The stator core of an eight-pole servo motor, 60 mm long, is stacked from this sheet, and 2.4 million sheets are needed a year. About the shaft axis, the rotor inside is 34.5 mm across and needs a 0.5 mm gap; the aluminium frame outside is bored 74 mm and shrunk on; end caps push 2.08 mm pegs into the core on a 68 mm circle, one behind each of twelve teeth; and a 3 mm screw through the frame must be able to lock the core against 7.1 N m. Each tooth takes 36 turns of 0.94 mm wire, wound in the open before the ring is closed and welded, and the field alternates at 200 Hz at rated speed.

At this volume the sheet comes from a progressive die. I take M400-50A, 0.5 mm thick, so 120 make the stack. The bore is 35.5 mm for the gap, and the outside is 74.08 mm for the shrink fit.

Teeth 5.8 mm wide leave room for the turns. To let each be wound alone, the die shears the yoke between teeth along a small vee and pushes it back flush. A 0.3 mm tab holds the ring until it is stacked; later the vee keys each tooth to the next. Two dimples per tooth, 0.25 mm high, lock its sheets into one block. Dimples in every sheet would also lock each stack to the next, so one sheet in every 120 has 1.6 mm holes right through in their place, pierced by punches that the die brings down for that sheet alone. It closes the stack at the end where the dimples stand out: its holes take its neighbour's dimples, and it has none to grip the next stack. The model draws the other 119, and this one when END_SHEET is True.

Twelve grooves of 0.5 mm radius keep the weld seams below the shrink surface. A notch in each tooth's back, 3.2 mm wide, gives the winder a hold, and the top one takes the locking screw. The peg holes are 2 mm, so the pegs press in.

The model, in CadQuery:

```python
"""Lamination. Twelve teeth, sheared apart in the yoke and pushed back flush."""

import math
import cadquery as cq

STATOR_D = 74
TEETH = 12
SHEET_T = 0.5
STATOR_BORE = 35.5
TOOTH_W, SHOE_BACK, YOKE_FLAT, SLOT_MOUTH, SLOT_R = 5.8, 18.8, 32.7, 2, 0.55
PEG_CIRCLE = 68
PEG_D = 2
WELD_GROOVE_R = 0.5
DIMPLE_CIRCLES, DIMPLE_D, DIMPLE_H, DIMPLE_GRIP = (45, 58), 1.6, 0.25, 0.02  # two interlocks make each tooth's sheets one block in the die
END_SHEET = False  # True draws the one sheet in 120 that is pierced through in place of its dimples, so that the stacks come apart
TONGUE_R, TONGUE_H, PARTING_TAB, PARTING_W = 35.1, 0.6, 0.3, 0.02  # the teeth part in the yoke, along a vee that keys each to the next
STATOR_GRIP, BACK_NOTCH_W, BACK_NOTCH_DEPTH = 0.08, 3.2, 1.2  # the winder holds each tooth by the notch in its back
TOOTH_ANGLE = 360 / TEETH


def polar(radius, angle):
    return radius * math.cos(math.radians(angle)), radius * math.sin(math.radians(angle))


def slope(length, angle):
    return length * math.tan(math.radians(angle))


def circle_of(diameter, count, first):
    return [polar(diameter / 2, first + k * 360 / count) for k in range(count)]


PEGS, WELD_GROOVES = circle_of(PEG_CIRCLE, TEETH, 0), circle_of(STATOR_D, TEETH, TOOTH_ANGLE / 2)
DIMPLES = [place for circle in DIMPLE_CIRCLES for place in circle_of(circle, TEETH, 0)]


def slot_corners():
    """The wall of the slot that lies along x, from one shoe's tip round to the other's."""
    half, flank = TOOTH_ANGLE / 2, TOOTH_W / 2
    cos, sin = polar(1, half)
    tip = slope(SHOE_BACK, half) - SLOT_MOUTH / 2 / cos
    side = [(x * cos + y * sin, y * cos - x * sin) for x, y in ((SHOE_BACK, tip), (SHOE_BACK, flank), (YOKE_FLAT, flank))]
    return [*side, (YOKE_FLAT / cos, 0), *[(x, -y) for x, y in reversed(side)]]


def slot_cutter():
    """One slot with its mouth, which runs out into the bore."""
    inside = STATOR_BORE / 2 - SLOT_MOUTH / 2
    return (
        cq.Workplane("XY")
        .polyline([(inside, -SLOT_MOUTH / 2), *slot_corners(), (inside, SLOT_MOUTH / 2)])
        .close()
        .extrude(SHEET_T)
        .edges("|Z")
        .filter(lambda e: abs(e.Center().y) > SLOT_MOUTH / 2 + 0.1 or e.Center().x > YOKE_FLAT)
        .fillet(SLOT_R)
    )


def parting_corners():
    """The cut from the slot along x out toward the weld groove. A tab is left, which holds the ring until it is stacked."""
    return [(YOKE_FLAT, 0), (TONGUE_R - TONGUE_H, 0), (TONGUE_R, TONGUE_H), (TONGUE_R + TONGUE_H, 0), (STATOR_D / 2 - WELD_GROOVE_R - PARTING_TAB, 0)]


parting = (
    cq.Workplane("XY")
    .polyline([*parting_corners(), *[(x, y - PARTING_W) for x, y in reversed(parting_corners())]])
    .close()
    .extrude(SHEET_T)
)
slot = slot_cutter().union(parting).val()
slots = cq.Workplane("XY").polarArray(0, TOOTH_ANGLE / 2, 360, TEETH).eachpoint(lambda loc: slot.moved(loc))

lamination = (
    cq.Workplane("XY")
    .circle((STATOR_D + STATOR_GRIP) / 2)
    .circle(STATOR_BORE / 2)
    .extrude(SHEET_T)
    .polarArray(STATOR_D / 2, 0, 360, TEETH)
    .rect(2 * BACK_NOTCH_DEPTH, BACK_NOTCH_W)
    .cutBlind(SHEET_T)
    .pushPoints(WELD_GROOVES)
    .circle(WELD_GROOVE_R)
    .cutBlind(SHEET_T)
    .pushPoints(PEGS)
    .circle(PEG_D / 2)
    .cutBlind(SHEET_T)
    .cut(slots)
)
if not END_SHEET:
    lamination = lamination.union(
        cq.Workplane("XY", origin=(0, 0, SHEET_T))
        .pushPoints(DIMPLES)
        .circle((DIMPLE_D + DIMPLE_GRIP) / 2)
        .extrude(DIMPLE_H)
    )
lamination = lamination.cut(
    cq.Workplane("XY")
    .pushPoints(DIMPLES)
    .circle(DIMPLE_D / 2)
    .extrude(SHEET_T if END_SHEET else DIMPLE_H)
)

result = lamination
```
